Chassis for a 220 V induction heater's earthed, IP20 inverter box; dusty workshop, 3000 a year. In mm: x right of centre, y behind the cover's front edge, z above the bench.

Underside z 9: M3 feet (±55,34/216).

Floor, flat for glued insulation: M3 board posts (44,37.5) (-3,76) (-27,99) (25,147) (-33,162) (-25,203) (54,203); M3 transformer studs (-43,38/98); M4 earth (-3,220).

Front face y 7, (x,z): film 131.4x63 (0,41.5); display 30x16 (-25.5,45.5); Ø3 lamps (-46.5,41.5/49.5); Ø9 keys (-0.5,38/53) (14.5,45.5) (-25.5,28); M3 board posts (-45,33/62) (15,62) (22.5,38); Ø24 socket (46,32.5), M3 screws offset (9.5,-12) (-9.5,12).

Rear face y 243: 50 mm exhaust fan (-29.5,42), M4 on 40 square; snap-in inlet 27.5x20 (40,54) and rocker 19.2x12.9 (10,58), gripping 1.1-1.5; M12 fuse neck, 11 flats (46,25).

Cover: 132.6 inside, underside z 73.8; M3 side screws (y,z) (55/195,16) share 40 N. Air scoops reach in to x ±63.5 over y 23-227, z 22.5-53.

One earthed frame has to locate the boards, the mains parts and the cover. I fold it from 1 mm DC01 steel: the laser cuts every hole in one flat blank, without a tool of its own, and the metal carries the earth. Powder coat of 0.06 mm a side makes the wall 1.12 mm, just inside the snap-in parts' grip.

At 131.8 mm wide it has 0.4 mm a side in the cover before coating. The side flanges stop at z 21, 1.5 mm under the scoops. Only a post at each end rises higher, and the 206 mm between posts lets the scoops pass as the cover comes down.

Ears on the posts are bolted behind the end walls, which stiffens the walls against plugging in and leaves no welds to grind. Their four M3 studs sit flush, so the front film lies flat over them. At its foot the wall is flat only from z 11, above the bend: a film 63 mm high reaches down to z 10, so its lowest 1 mm stands up to 0.27 mm off the steel and can peel. I therefore ask the film's designer to cut film and adhesive to 62 mm high, centred on z 42. They then end at z 11, where the flat begins, and their top edge and windows stay where they are.

The fan blows through ring slots 3.2 mm wide, too narrow for a finger. Each cover screw carries 40 / 4 = 10 N.

CAD program (FreeCAD, mm):

```python
"""Chassis. The edges that a hand meets are broken: the rims of the end walls, the fan grille and the floor slots.

Places on the rear wall are as seen from behind, so their x has the opposite sign to the brief's.
"""

import math

import FreeCAD as App
import Part
from FreeCAD import Vector

WIDTH, LENGTH, HEIGHT = 135, 250, 75
MID = LENGTH / 2
FOOT_H = 9
FEET = [(x, MID + y) for x in (-55, 55) for y in (-91, 91)]
CLEAR_M3 = 3.4
CLEAR_M4 = 4.5
CLINCH_M3 = 4.2
COVER_T = 1.2
COVER_R = 2.5
EDGE_BREAK = 0.2
SIDE_SCREWS = [(MID + y, 16) for y in (-70, 70)]
SIDE_HOLE = 3.8
SHEET, BEND_R, SET_BACK, WALL_TOP, COAT, COVER_PLAY = 1, 1, 7, 73.3, 0.06, 0.4
FLOOR, CORNER = FOOT_H + SHEET, BEND_R + SHEET
CHASSIS_W, CHASSIS_L = WIDTH - 2 * (COVER_T + COVER_PLAY), LENGTH - 2 * SET_BACK
FLANGE_TOP, POST_GAP, EAR_L, EAR_Z, EAR_TOP, EAR_PLAY = 21, 206, 11, 52, 70, 0.1
FLANGE_L = CHASSIS_L - 2 * (SHEET + EAR_PLAY + CORNER)
EAR_STUDS = [(x, (EAR_Z + EAR_TOP) / 2) for x in (-59, 59)]
FRONT = App.Placement(Vector(0, SET_BACK, 0), App.Rotation(Vector(1, 0, 0), 90))
REAR = App.Placement(Vector(0, LENGTH - SET_BACK, 0),
                     App.Rotation(Vector(-1, 0, 0), Vector(0, 0, 1), Vector(0, 1, 0)))
DISPLAY, DISPLAY_W, DISPLAY_H = (-25.5, 45.5), 30, 16
LAMPS, LAMP_D = [(-46.5, 49.5), (-46.5, 41.5)], 3
KEYS = {"up": (-0.5, 53), "down": (-0.5, 38), "power": (14.5, 45.5), "select": (-25.5, 28)}
KEY_D = 9
KEY_PLAY = 0.7
OUTLET = (46, 32.5)
CONTROL_HOLES = [(-45, 33), (-45, 62), (22.5, 38), (15, 62)]
FAN = (29.5, 42)
FAN_SIZE = 50
FAN_PITCH = 40
INLET, INLET_CUT = (-40, 54), (27.5, 20)  # IEC 60320 C14, for a loose 1.5 m cord
ROCKER = (-10, 58)
ROCKER_CUT = (19.2, 12.9)
FUSE = (-46, 25)
FUSE_NECK = 12
FUSE_FLATS = 11
EARTH = (-3, 220)
POWER_HOLES = [(44, 37.5), (-25, 203), (-27, 99), (54, 203), (25, 147), (-3, 76)]
SINK_X = -30
SINK_BASE = 6
SINK_POST = (SINK_X - SINK_BASE / 2, 162)  # a bolt through sink and board takes the sink's weight to the floor
FLOOR_POSTS = [*POWER_HOLES, SINK_POST]
TRANSFORMER = (-43, 68)
E_W = 42
STRAP_W = E_W + 2 * (BEND_R + SHEET)
STRAP_FOOT = 12
STRAP_PITCH = STRAP_W + STRAP_FOOT + 2
STRAP_STUDS = [(TRANSFORMER[0], TRANSFORMER[1] + side * STRAP_PITCH / 2) for side in (-1, 1)]
D_CUT = 24
D_HOLES = [(9.5, -12), (-9.5, 12)]
SLOT_Y, SLOT_L, SLOT_W = 22, 12, 3


def folded_chassis():
    """The end walls are flat from edge to edge; posts rise from the side flanges, and their ears are bolted behind the walls."""
    ends = channel(CHASSIS_L, WALL_TOP - FOOT_H, SHEET, BEND_R).extrude(Vector(0, 0, CHASSIS_W))
    ends = ends.transformed(App.Placement(
        Vector(-CHASSIS_W / 2, MID, FOOT_H),
        App.Rotation(Vector(0, 1, 0), Vector(0, 0, 1), Vector(1, 0, 0))).toMatrix())
    ends = ends.makeFillet(COVER_R, [e for e in ends.Edges
                                     if e.CenterOfMass.z > WALL_TOP - 0.01 and e.Length < SHEET + 0.01])
    ends = ends.cut([Part.makeBox(2 * CORNER, CHASSIS_L - 2 * CORNER, SHEET,
                                  Vector(x - CORNER, SET_BACK + CORNER, FOOT_H))
                     for x in (-CHASSIS_W / 2, CHASSIS_W / 2)])

    sides = channel(CHASSIS_W, EAR_TOP - FOOT_H, SHEET, BEND_R).extrude(Vector(0, 0, FLANGE_L))
    sides = sides.transformed(App.Placement(
        Vector(0, MID + FLANGE_L / 2, FOOT_H), App.Rotation(Vector(1, 0, 0), 90)).toMatrix())

    ear = channel(FLANGE_L + 2 * CORNER, EAR_L, SHEET, BEND_R).extrude(Vector(0, 0, EAR_TOP - EAR_Z))
    ears = [ear.transformed(App.Placement(
        Vector(side * CHASSIS_W / 2, MID, EAR_Z), App.Rotation(Vector(0, 0, 1), side * 90)).toMatrix())
        for side in (1, -1)]
    chassis = ends.fuse([sides, *ears]).removeSplitter()

    gap = Part.makeBox(2 * WIDTH, POST_GAP, HEIGHT, Vector(-WIDTH, MID - POST_GAP / 2, FLANGE_TOP))
    gap = gap.makeFillet(2, [e for e in gap.Edges if e.BoundBox.XLength > WIDTH])
    chassis = chassis.cut(gap).removeSplitter()

    holes = [Part.makeCylinder(CLINCH_M3 / 2, SHEET, at, inward * -1)
             for at, inward in on_sides(CHASSIS_W / 2 - SHEET, SIDE_SCREWS)]
    holes += [Part.makeCylinder(1.5, SHEET, at, inward) for at, inward in on_ends(EAR_STUDS)]
    holes += [Part.makeCylinder(SIDE_HOLE / 2, SHEET, at, inward)
              for at, inward in on_ends(EAR_STUDS, SHEET + EAR_PLAY)]

    front = [window(DISPLAY, DISPLAY_W + 1, DISPLAY_H + 1)]
    front += [hole(at, LAMP_D / 2 + 0.5) for at in LAMPS]
    front += [hole(at, KEY_D / 2 + KEY_PLAY) for at in KEYS.values()]
    front += [hole(at, CLINCH_M3 / 2) for at in CONTROL_HOLES]
    front.append(hole(OUTLET, D_CUT / 2))
    front += [hole((OUTLET[0] + x, OUTLET[1] + y), CLEAR_M3 / 2) for x, y in D_HOLES]

    rear = [fan_grille()]
    rear += [hole((FAN[0] + x, FAN[1] + y), CLEAR_M4 / 2)
             for x in (-FAN_PITCH / 2, FAN_PITCH / 2) for y in (-FAN_PITCH / 2, FAN_PITCH / 2)]
    for at, cut in ((INLET, INLET_CUT), (ROCKER, ROCKER_CUT)):
        rear.append(window(at, *(side + 2 * COAT for side in cut)))
    rear.append(fuse_neck(0.15))

    floor = [hole(at, CLINCH_M3 / 2) for at in FEET + FLOOR_POSTS]
    floor += [hole(at, 1.5) for at in STRAP_STUDS]
    floor.append(hole(EARTH, 2))
    floor += [slot((7 * i, SLOT_Y), SLOT_L, SLOT_W) for i in range(-5, 6)]

    for place, cuts in ((FRONT, front), (REAR, rear),
                        (App.Placement(Vector(0, 0, FLOOR), App.Rotation()), floor)):
        holes += [cut.transformed(place.toMatrix()) for cut in cuts]
    return chassis.cut(holes).removeSplitter().Solids[0]


def channel(width, height, t, r):
    """Section of a bent U that stands on the x axis."""
    a, b = width / 2, r + t
    k = math.sqrt(0.5)
    edges = [Part.LineSegment(Vector(b - a, y, 0), Vector(a - b, y, 0)).toShape() for y in (0, t)]
    for side in (-1, 1):
        for radius in (r, r + t):
            edges.append(Part.Arc(Vector(side * (a - b), b - radius, 0),
                                  Vector(side * (a - b + radius * k), b - radius * k, 0),
                                  Vector(side * (a - b + radius), b, 0)).toShape())
        edges += Part.makePolygon([Vector(side * a, b, 0), Vector(side * a, height, 0),
                                   Vector(side * (a - t), height, 0), Vector(side * (a - t), b, 0)]).Edges
    return Part.Face(Part.Wire(Part.sortEdges(edges)[0]))


def hole(at, radius):
    return Part.makeCylinder(radius, SHEET, Vector(at[0], at[1], -SHEET))


def window(at, width, height):
    return Part.makeBox(width, height, SHEET, Vector(at[0] - width / 2, at[1] - height / 2, -SHEET))


def slot(at, length, width):
    x, y = at
    r, s = width / 2, (length - width) / 2
    z = -SHEET
    a, b = Vector(x + r, y - s, z), Vector(x + r, y + s, z)
    c, d = Vector(x - r, y + s, z), Vector(x - r, y - s, z)
    wire = Part.Wire([
        Part.LineSegment(a, b).toShape(),
        Part.Arc(b, Vector(x, y + s + r, z), c).toShape(),
        Part.LineSegment(c, d).toShape(),
        Part.Arc(d, Vector(x, y - s - r, z), a).toShape(),
    ])
    return Part.Face(wire).extrude(Vector(0, 0, SHEET))


def fan_grille():
    rings = [hole(FAN, r).cut(hole(FAN, r - 3.2)) for r in (23.5, 18.5, 13.5)]
    bars = [window(FAN, FAN_SIZE, 3), window(FAN, 3, FAN_SIZE)]
    return Part.makeCompound([sector for ring in rings for sector in ring.cut(bars).Solids])


def fuse_neck(play):
    """Its flats keep the holder from turning with its cap."""
    return hole(FUSE, FUSE_NECK / 2 + play).common(window(FUSE, FUSE_FLATS + 2 * play, 2 * FUSE_NECK))


def on_sides(x, places):
    # Places (y, z) on both sides of the box, facing inward
    return [(Vector(side * x, y, z), Vector(-side, 0, 0)) for side in (1, -1) for y, z in places]


def on_ends(places, deep=0):
    # Places on the front and rear walls, facing inward
    return [(wall.multVec(Vector(x, z, -deep)), wall.Rotation.multVec(Vector(0, 0, -1)))
            for wall in (FRONT, REAR) for x, z in places]


chassis = folded_chassis()
front, *_, rear = sorted(chassis.Faces, key=lambda face: face.CenterOfMass.y)
floor = min(chassis.Faces, key=lambda face: face.CenterOfMass.z)
rim = [e for e in front.OuterWire.Edges + rear.OuterWire.Edges if e.CenterOfMass.z > FLANGE_TOP]
fan_centre = REAR.multVec(Vector(FAN[0], FAN[1], 0))
grille = [e for e in rear.Edges if (e.CenterOfMass - fan_centre).Length < FAN_SIZE / 2]
slots = [e for e in floor.Edges if abs(e.CenterOfMass.y - SLOT_Y) < SLOT_L / 2]

result = chassis.makeChamfer(EDGE_BREAK, rim + grille + slots)
Part.show(result)
```
